At the bottom of each of a drone's four legs, this part ties two upright plates together and rests on soft ground. The plates are 2 mm thick with inner faces 13.5 mm apart, and each has a 3.0 mm eye on a common axis in an end rounded to 4 mm radius. A hard landing on grass pushes up with 23 N; owners should be able to fit and remove the part by hand, and 4,000 are needed a year.

Fitting by hand calls for a snap, and a snap calls for a tough plastic, so the foot is moulded in PA6. At 4,000 a year a small mould pays.

The body is a 6 mm spool, 13.5 mm long, that keeps the plates apart. A 2.9 mm pilot at each end carries the load in the eye: 11.5 / (2.9 × 1.1) = 3.6 MPa, leaving out its 0.3 mm chamfer.

Beyond the pilot two barbs run back from the tip of each spigot and spring out 0.3 mm behind the plate. At 0.6 mm thick and 3 mm long they strain by 3 × 0.6 × 0.3 / (2 × 3²) = 3 % on the way in. Pinching them lets the foot go.

A pocket from below leaves walls of about 1.8 mm, so the spool cools evenly, and 2° of draft frees the core. On a hard floor the plates touch 1 mm before the spool.

CAD program (CadQuery, mm):

```python
"""Foot. A spool between the leg plates; each barbed spigot snaps through its eye, and lets go when it is pinched.

z runs along the eyes' axis from midway between the plates, and y points up."""

import cadquery as cq

LEG_T = 2
LEAD_IN = 0.3  # chamfer on the end of each pilot
LEG_GAP = 13.5
EYE_D = 3
FOOT_D, SPIGOT_L, SPIGOT_TIP_D = 6, 6, 2.3
SPIGOT_D, PILOT_L = EYE_D - 0.1, 1.4  # a slip fit in the eye
BLADE_T = 0.7  # the flat stem from the pilot to the tip
BARB_T, BARB_W, BARB_L = 0.6, 1.4, 3  # two barbs run back from the tip; about 5 N pushes them through the eye
BARB_CATCH, BARB_FROM = 0.3, LEG_T + 0.2  # their square ends spring out behind the plate
FOOT_POCKET, FOOT_WALL, FOOT_DRAFT = (2.4, 10), 1.8, 2  # the spool is cored out from below
UP = (True, True, False)

shoulder, reach = LEG_GAP / 2, EYE_D / 2 + BARB_CATCH
catch, tip = shoulder + BARB_FROM, shoulder + SPIGOT_L
root = reach - (reach - SPIGOT_TIP_D / 2) * BARB_L / (tip - catch)

barbs = (
    cq.Workplane(obj=cq.Solid.makeCone(reach, SPIGOT_TIP_D / 2, tip - catch, pnt=cq.Vector(0, 0, catch)))
    .intersect(cq.Workplane("XY").box(FOOT_D, BARB_W, tip, centered=UP))
    .cut(
        cq.Workplane("XZ")
        .polyline([
            (BARB_T - reach, catch),
            (reach - BARB_T, catch),
            (root - BARB_T, catch + BARB_L),
            (BARB_T - root, catch + BARB_L),
        ])
        .close()
        .extrude(BARB_W, both=True)
    )
)
pilot = cq.Workplane("XY").circle(SPIGOT_D / 2).extrude(shoulder + PILOT_L).faces(">Z").edges().chamfer(LEAD_IN)
pocket = (
    cq.Workplane("ZX", origin=(0, -FOOT_D / 2, 0))
    .placeSketch(cq.Sketch().rect(FOOT_POCKET[1], FOOT_POCKET[0]).vertices().fillet(0.8))
    .extrude(FOOT_D - FOOT_WALL, taper=FOOT_DRAFT)
)

result = (
    barbs.union(pilot)
    .union(cq.Workplane("XY").box(BLADE_T, SPIGOT_TIP_D, tip, centered=UP))
    .union(cq.Workplane("XY").circle(FOOT_D / 2).extrude(shoulder))
    .mirror("XY", union=True)
    .cut(pocket)
)
```
